- One pin does two jobs on a gripper finger: it locates the jaw in front and carries a cam roller behind.
- Finger: 13.7 mm thick, hardened, with a 5 mm ground hole.
- Jaw: a slot 5.04 mm wide and 4.5 mm deep on the finger's front face.
- Roller: 4 mm bore, 7 mm outside, 3 mm wide, free to turn. It runs in a cam slot 2.8 to 5.8 mm behind the finger's rear face.
- A DIN 6799 clip, size 2.3, 0.6 mm thick, holds the roller on.
- Nothing may reach further than 7.5 mm behind the finger.
- The cam pushes sideways with up to 110 N, 180 cycles a minute, greased.
- Yearly need: 2,000.

With both jobs on one axis, the jaw is located straight from the point where the cam pushes. The pin is C45, turned, hardened, ground and nickel plated, because the roller turns on it.

The middle is 5.012 mm, a press fit in the finger. A collar 6.5 mm across stops it against the rear face. The collar is 2.3 mm long, which puts about 2.5 mm of the roller's width in the cam slot. The load acts about 3.9 mm behind the finger, so bending there is 110 x 3.9 / 12.4 = 35 MPa, low for this steel.

The roller's journal is 3.97 mm, and the clip groove leaves the roller 0.1 to 0.2 mm of end play. One millimetre of pin remains behind the groove to hold the clip, and the end is 7.1 mm from the finger. In front, the nose is 4.98 mm and stands 4 mm high, short of the slot's bottom.

CAD program (FreeCAD, mm):

```python
"""Pin. Pressed through the finger: it locates the jaw in front and carries the pin roller behind, between its collar and a clip."""

import FreeCAD as App
import Part
from FreeCAD import Vector

LEAD_IN = 0.3
FOLLOWER_BORE = 4
FOLLOWER_L = 3
FOLLOWER_PLAY = 0.03
FOLLOWER_GAP = 0.05
CLIP, CLIP_GROOVE_W, CLIP_COLLAR_L = (2.3, 6, 0.6, 1.9), 0.7, 1  # DIN 6799 2.3: groove, outside, thickness, gap
FINGER_T = 13.7
PIN_D = 5
PIN_H = 4
PIN_UNDER = 0.02
PIN_TIGHT = 0.012
COLLAR_D, COLLAR_L = 6.5, 2.3


def half_section(points):
    """The half section of a turned shape, from (radius, z) corners."""
    corners = [Vector(r, 0, z) for r, z in points]
    return Part.Face(Part.makePolygon(corners + [corners[0]]))


CLIP_Z = COLLAR_L + FOLLOWER_L + 2 * FOLLOWER_GAP


def pin_profile(stock=0):
    """From the jaw end to the roller end, without the clip's groove; z = 0 is the shoulder that meets the finger."""
    nose, seat, journal = (PIN_D - PIN_UNDER) / 2 + stock, (PIN_D + PIN_TIGHT) / 2 + stock, (FOLLOWER_BORE - FOLLOWER_PLAY) / 2 + stock
    tip, end, lead = -FINGER_T - PIN_H, CLIP_Z + CLIP_GROOVE_W + CLIP_COLLAR_L, LEAD_IN + stock
    return [(nose - lead, tip), (nose, tip + lead), (nose, -FINGER_T), (seat, LEAD_IN - FINGER_T), (seat, 0), (COLLAR_D / 2, 0),
            (COLLAR_D / 2, COLLAR_L), (journal, COLLAR_L), (journal, end - lead), (journal - lead, end)]


profile = pin_profile()
pin = half_section([(0, profile[0][1]), *profile, (0, profile[-1][1])]).revolve(Vector(0, 0, 0), Vector(0, 0, 1), 360)
groove = Part.makeCylinder(COLLAR_D / 2, CLIP_GROOVE_W, Vector(0, 0, CLIP_Z))
groove = groove.cut(Part.makeCylinder(CLIP[0] / 2, CLIP_GROOVE_W, Vector(0, 0, CLIP_Z)))
pin = pin.cut(groove)

result = pin
Part.show(result)
```
